We need the front frame of a 7 inch touch screen on a bench spectrophotometer, 3,000 a year. It closes against a flat rear cover of 200x124 mm with 10 mm corners, which has 2.5 mm screw holes at 95 mm to each side and 39.5 mm above and below the centre, and inside which a circuit board's screw heads stand 0.9 mm forward of the joint and four hinge screws' heads, 46 and 54 mm to each side and 47 mm below the centre, 2.9 mm. The display, centred in the frame, is 165x104 mm and 4.5 mm thick, with a glass of 151.4x94.4 mm standing 1.8 mm proud of its front, and a 2 mm cable has to pass behind it; users tap it anywhere with up to 5 N, push the frame sideways with up to 5 N and wipe it with 70% ethanol.

The frame has to hold the display from its front and close against the rear cover. It is moulded in PC-ABS as a shallow tray with 2.5 mm walls, parted at its rim, with 1.2° of draft.

The window is 152x95 mm, 0.3 mm clear of the glass all round. A 0.6 mm recess surrounds it on the front. The display is bonded behind the window's border. That border measures 165 × 104 - 152 × 95 = 2,720 mm², so a 5 N tap pulls on the bond with about 0.002 MPa on average and no clamps are needed.

The tray is 11.5 mm deep. Behind the front wall and the display that leaves 4.5 mm to the joint, or 3.6 mm over the board's screw heads, enough for the 2 mm cable. Over the hinge screws' heads only 1.6 mm is left: the display clears them, but the cable must run above them.

Four bosses merge with the side walls, well outside the display. Their 1.8 mm pilots take 2.2 mm tapping screws from behind, so no screw shows in front.

The part in CadQuery (millimetres):

```python
"""Bezel, centred in x and y. Its front faces -z: the joint with the rear cover lies at z = -2.5, the front at z = -14."""

from math import radians, tan
import cadquery as cq

WALL = 2.5
DRAFT = 1.2
COVE = WALL / 2  # the radius in the mouldings' inside corners
SMALL_PILOT = 1.8
PIN_DRAFT = 0.6
SCREEN_W = 200
SCREEN_H = 124
SCREEN_T = 14
SCREEN_R = 10
EDGE_SCREWS = [(x, y) for x in (-95, 95) for y in (-39.5, 39.5)]
VIEW_W, VIEW_H = 152, 95


def pad(w, h, z0, z1, r, draft):
    """A rectangle with round corners, lofted from z0 to z1 and narrowing by the draft."""
    less = abs(z1 - z0) * tan(radians(draft))
    start = cq.Sketch().rect(w, h).vertices().fillet(r)
    end = cq.Sketch().rect(w - 2 * less, h - 2 * less).vertices().fillet(r - less)
    return (
        cq.Workplane("XY")
        .placeSketch(
            start.moved(cq.Location(cq.Vector(0, 0, z0))),
            end.moved(cq.Location(cq.Vector(0, 0, z1))),
        )
        .loft(ruled=True)
    )


def make_bezel():
    piece = pad(SCREEN_W, SCREEN_H, -WALL, -SCREEN_T, SCREEN_R, DRAFT).faces("<Z").edges().fillet(3)
    cavity = (
        pad(SCREEN_W - 2 * WALL, SCREEN_H - 2 * WALL, -WALL, WALL - SCREEN_T, SCREEN_R - WALL, DRAFT)
        .faces("<Z")
        .edges()
        .fillet(COVE)
    )
    front = cq.Workplane("XY", origin=(0, 0, -SCREEN_T))
    recess = front.rect(176, SCREEN_H - 8).extrude(0.6).edges("|Z").fillet(1)
    window = front.rect(VIEW_W, VIEW_H).extrude(WALL).edges("|Z").fillet(0.5)
    piece = piece.cut(cavity).cut(recess).cut(window)

    depth = SCREEN_T - 2 * WALL
    back = cq.Workplane("XY", origin=(0, 0, -WALL))
    bosses = back.pushPoints(EDGE_SCREWS).circle(5.8 / 2).extrude(-depth, taper=-DRAFT)
    pilots = back.pushPoints(EDGE_SCREWS).circle(SMALL_PILOT / 2).extrude(-depth, taper=PIN_DRAFT)
    return piece.union(bosses).cut(pilots)


result = make_bezel()
```
